- One of five contacts that join a small circuit board to a cable plug.
- Datum: x runs along the contact from the centre of its board hole; z = 0 is its mid-plane.
- Board: 1.7 mm hole at x 0, underside at z 1.5, 0.8 mm thick, soldered on top.
- Plastic wall: x 4 to 6.5, moulded round the contact. It must hold when the plug is pushed on and pulled off.
- Plug: takes standard 2.8 x 0.8 mm tabs, starts at x 7 and wants 8 mm of tab.
- Neighbouring contacts are 5 mm away on each side.
- Current up to 2.2 A, in a warm, vibrating engine bay.
- 250,000 a year, five per product.

At a quarter of a million a year this is a job for a progressive die: C260 brass strip, 0.8 mm thick, blanked, bent once and tinned for soldering and contact.

The plug fixes the 2.8 mm blade. It ends at x 15 with narrowed corners that lead into the socket contact. Inside the plastic wall the blade has a waist about 1.8 mm wide. The plastic fills it, so plug forces are carried by shape and not by adhesion.

The tail narrows to 1.2 mm and turns up through the board. Its diagonal is 1.44 mm, which passes the 1.7 mm hole, and it stands 1 mm above the board for the solder. Its 0.96 mm² carries 2.2 A at 2.3 A/mm². The bend's inner radius equals the sheet's thickness.

CAD program (CadQuery, mm):

```python
"""Terminal."""

import cadquery as cq

block_x = 58.5
pocket_x = 56
tab_w = 2.8
tab_t = 0.8
tab_l = 15
tab_x = 52
tail_w = 1.2
tail_h = 3.3


def mirrored(half):
    """Corners on one side of x, completed by their mirror image."""
    return [(x, -y) for x, y in half] + half[::-1]


def tab_blank(start, thickness):
    """A tab with its anchoring waist, and its narrow tail from start."""
    half, anchor = tab_w / 2, (pocket_x + block_x) / 2 - tab_x
    corners = mirrored([(start, tail_w / 2), (2, tail_w / 2), (2.8, half), (anchor - 1, half), (anchor, half - 0.6), (anchor + 1, half),
                        (tab_l - 1.2, half), (tab_l, half - 0.6)])
    return (
        cq.Workplane("XY")
        .polyline(corners).close()
        .extrude(thickness / 2, both=True)
        .edges("|Z")
        .filter(lambda e: e.Center().x > start + 0.1 and abs(e.Center().x - anchor) > 0.1)
        .fillet(0.4)
        .edges("|Z")
        .filter(lambda e: abs(e.Center().x - anchor) < 0.01)
        .fillet(0.6)
    )


half, flat = tab_t / 2, 2 * tab_t
tail = (
    cq.Workplane("XZ")
    .polyline([(flat, -half), (-half, -half), (-half, tail_h), (half, tail_h), (half, half), (flat, half)]).close()
    .extrude(tail_w / 2, both=True)
    .edges("|Y and <X and <Z").fillet(2 * tab_t)
    .edges(cq.selectors.NearestToPointSelector((half, 0, half))).fillet(tab_t)
)

result = tab_blank(flat, tab_t).union(tail)
```
